- The running surface for a dry PTFE piston cup in a vacuum pump. Two cylinders per pump: 3,000 a year.
- Datum: the floor of its seat in the crankcase, a recess 73 mm across and 2 mm deep. The slot for the piston rod breaks this floor on one side, and is about 33 mm wide where the part stands.
- The valve plate bears on its other end at 32 mm. An O-ring in the plate seals there, in a groove from 67.5 to 71.5 mm across.
- Bore: 66 mm for the cup, whose lip is 66.6 mm when free. The lip's edge travels between 9 and 20 mm above the datum, at 1,450 rpm and without oil.
- At assembly the part is lowered over the finished piston, from above.
- Four M5 screws on a 58 mm square pass outside it and clamp it endwise. At 2.5 N·m each gives about 2.5 / (0.2 x 0.005) = 2,500 N, 10 kN together.
- Inside, the pressure falls to near vacuum.

PTFE wears quickly on bare aluminium, so the bore is hard anodised 30 µm deep and then polished. A separate sleeve limits this treatment to a small turned ring. 6061 takes the coating well and carries the cup's friction heat away.

- **Wall:** 72.9 mm outside and 66 inside, so 3.45 mm. The end face then covers the O-ring's groove with 0.7 mm to spare on both sides, and the outside drops into the 73 mm seat.
- **Lower end:** the bore opens to 67.4 mm over the last 2 mm. That is wider than the free cup, so the sleeve gathers the lip as it comes down and doesn't fold it. The lip never travels as low as this flare.
- **Clamping:** the flared end has the least section, 606 mm². The rod's slot leaves about 57° of that ring without support, so 10 kN bears on about 510 mm² and gives 19.6 MPa there.
- **Turning:** tube is bored and turned in one chucking, which keeps the bore true to the outside.

CAD program (CadQuery, mm):

```python
"""Sleeve."""

import cadquery as cq

BORE = 66
SLEEVE_D = 73
SLEEVE_L = 32

SLEEVE = [(SLEEVE_D - 0.1, 0), (SLEEVE_D - 0.1, SLEEVE_L), (BORE, SLEEVE_L), (BORE, 2), (BORE + 1.4, 0)]

result = (
    cq.Workplane("XZ")
    .polyline([(d / 2, z) for d, z in SLEEVE])
    .close()
    .revolve(360, (0, 0, 0), (0, 1, 0))
)
```
